- One of a pair that carries a hinged jib at the end of a boom tube.
- Datum: the jib's hinge pin, 40 mm in diameter; x forward, y up.
- The tube ends at x = −300. Its top wall lies from y = −11 to −5, its floor's inner face at y = −259. The cheek stands against the inside of a side wall. The tube slides back into a wider one, whose mouth then lies at x = −430.
- A cylinder is pinned at (−1180, −105), also by a 40 mm pin. It pushes the jib with up to 200 kN, shared by both cheeks.
- Both pins have flange screws, M6, 27.5 mm fore and aft of their centres. Their threads are outside the cheek: in the tube's side wall, and at the hinge in a 6 mm plate that carries this wall on.
- With the jib folded down, a bar's round end of 50 mm radius comes to (−203, −210), in the plane of this cheek.
- Outdoors. 24 needed yearly.

Through the jib, the cylinder pushes apart two pins that lie 1.18 m from each other, so the shortest load path is one plate that holds both. I cut it from 15 mm S355 by laser and drill both bores in one jig. Each cheek takes 100 kN, and on a 40 mm pin that is 100,000 / (15 × 40) = 167 MPa even without help from the tube's wall.

The hinge lies above the tube's top, so a plain tongue inside the tube would leave the top wall out. The cheek therefore has a tongue inside and a horn above. The horn laps 115 mm back over the tube and stands 28 mm high, and a slot between them takes the wall. Both can be welded.

Ahead of the tube, the lower edge is hollowed with a 50 mm radius. Without that, the folded jib's bar would strike it. About 170 mm of depth remains at this neck. The eye round the hinge has a 58 mm radius. Screw holes are 6.6 mm, to clear M6.

CAD program (OpenSCAD, mm):

```openscad
// Nose cheek. The origin lies on the tube's centre line, 4380 mm behind the hinge pin (PITCH_AT) and 135 mm below it.

$fn = 96;

PLATE = 15;
CLEAR_M6 = 6.6;
EDGE_BREAK = 0.25;  // on cut edges that lie open to the hand
JIB_PIN = 40;
FLANGE_SCREW_OFFSET = 7.5;
INNER_SECTION = [260, 180];
INNER_SPAN = [330, 4080];
PITCH_AT = [4380, 135];
PITCH_RAM_AT = [3200, 30];
NOSE_HORN = [115, 28];  // how far each cheek laps back over the top of the tube, and how high it stands there
eps = 1;

function heading(a, b) = atan2(b[1] - a[1], b[0] - a[0]);

// The direction from a circle's centre to the point where the belt leaves a for b.
function leaving(a, b) =
    heading(a, b) - acos((a[2] - b[2]) / norm([b[0] - a[0], b[1] - a[1]]));

// The arcs that a belt takes round circles [x, y, r], anticlockwise; a negative r is a hollow.
// Each arc is a list of points, with the whole outline drawn in by inset.
function belt(circles, inset = 0) =
    let (n = len(circles))
    [for (i = [0 : n - 1])
        let (
            c = circles[i],
            start = leaving(circles[(i + n - 1) % n], c),
            turn = ((leaving(c, circles[(i + 1) % n]) - start) % 360 + 360) % 360,
            sweep = c[2] < 0 ? turn - 360 : turn,
            steps = 2 * ceil(abs(sweep) * $fn / 720),
            r = c[2] - inset
        )
        [for (k = [0 : steps])
            let (angle = start + sweep * k / steps)
            [c[0] + r * cos(angle), c[1] + r * sin(angle)]]];

// A tongue inside the tube, a horn on top of it, and the eye of the pitch pin.
function nose_outline(inset = 0) =
    let (
        end = INNER_SPAN[1],
        top = INNER_SECTION[0] / 2,
        lap = NOSE_HORN[0],
        rise = NOSE_HORN[1],
        arcs = belt([
            [PITCH_RAM_AT[0], PITCH_RAM_AT[1], 60],
            [end - 300, -92, 20],
            [end, -92, 20],
            [end + 100, -52, -50],
            [PITCH_AT[0], PITCH_AT[1], 58],
            [end + 10, top + rise - 20, 20],
            [end - lap, top + 2, 2],
            [end - 9, top - 9, -9],
            [end - 300, 92, 20]
        ], inset),
        hollow = arcs[7],
        last = len(hollow) - 1
    )
    [
        for (i = [0 : 6]) each arcs[i],
        [end + inset, top + inset],  // square corner under the horn
        for (k = [last / 2 : last]) hollow[k],
        each arcs[8]
    ];

// The cheek's plate, with the edges on both faces chamfered.
module nose_plate() {
    outer = nose_outline();
    inner = nose_outline(EDGE_BREAK);
    n = len(outer);
    h = PLATE / 2;

    polyhedron(
        points = [
            for (p = inner) [p[0], p[1], -h],
            for (p = outer) [p[0], p[1], -h + EDGE_BREAK],
            for (p = outer) [p[0], p[1], h - EDGE_BREAK],
            for (p = inner) [p[0], p[1], h]
        ],
        faces = [
            [for (i = [0 : n - 1]) i],
            [for (i = [n - 1 : -1 : 0]) 3 * n + i],
            for (level = [0 : 2], i = [0 : n - 1])
                let (a = level * n + i, b = level * n + (i + 1) % n)
                each [[a, a + n, b + n], [a, b + n, b]]
        ],
        convexity = 10
    );
}

// Holes right through the plate.
module drill(points, d) {
    for (p = points)
        translate([p[0], p[1], 0])
            cylinder(d = d, h = PLATE + 2 * eps, center = true);
}

function flange_screws(d, at = [0, 0]) =
    [for (side = [1, -1]) at + [side * (d / 2 + FLANGE_SCREW_OFFSET), 0]];

difference() {
    nose_plate();
    drill([PITCH_AT, PITCH_RAM_AT], JIB_PIN);
    drill(concat(flange_screws(JIB_PIN, PITCH_AT), flange_screws(JIB_PIN, PITCH_RAM_AT)), CLEAR_M6);
}
```
